Forty a year, four to a drone. They hold the front frame of a bumper cage off its rear plate, out at the tip of a long arm where every gram counts.

The two plates are parallel, 2 mm thick, and 72 mm apart between their facing sides. Both have 3.2 mm holes on the post's axis, 4.5 mm from the plates' outer edges, and the post should not stand out past those edges. Either plate must come off by itself.

When the craft bumps a wall, 0.3 J goes into the cage, at worst through one corner. We would rather see a post bow and spring back than stay bent.

A post that should bow and recover points to nylon, which is also light: 6 mm rod, 72 mm long, weighs about 2 g. It is turned from PA6 rod, faced to length, since the length sets the cage square.

At 6 mm it stays inside the plates' edges. Taken as pin-ended, and with 1,500 MPa for moist nylon, it bows at π² × 1,500 × 64/72² = 180 N. Below that it stands straight; above, it gives way sideways and takes up energy. Whether one corner survives the full 0.3 J is to be tested.

Each end is tapped M3, 8 mm deep, with the drill run 2 mm further for the tap. Separate threads let either plate come off alone. The rims are chamfered 0.3 mm.

CAD program (build123d, mm):

```python
"""Cage post."""

from build123d import *

UP = (Align.CENTER, Align.CENTER, Align.MIN)
DOWN = (Align.CENTER, Align.CENTER, Align.MAX)
CAGE_POST_D = 6
CAGE_POST_L = 72
CAGE_TAP = 8

with BuildPart() as post:
    Cylinder(CAGE_POST_D / 2, CAGE_POST_L, align=UP)
    chamfer(post.edges().filter_by(GeomType.CIRCLE), 0.3)
    with Locations(Pos(0, 0, CAGE_POST_L), Rot(180, 0, 0)):
        Cylinder(1.5, CAGE_TAP, align=DOWN, mode=Mode.SUBTRACT)
        Cylinder(1.25, CAGE_TAP + 2, align=DOWN, mode=Mode.SUBTRACT)

result = post.part
```
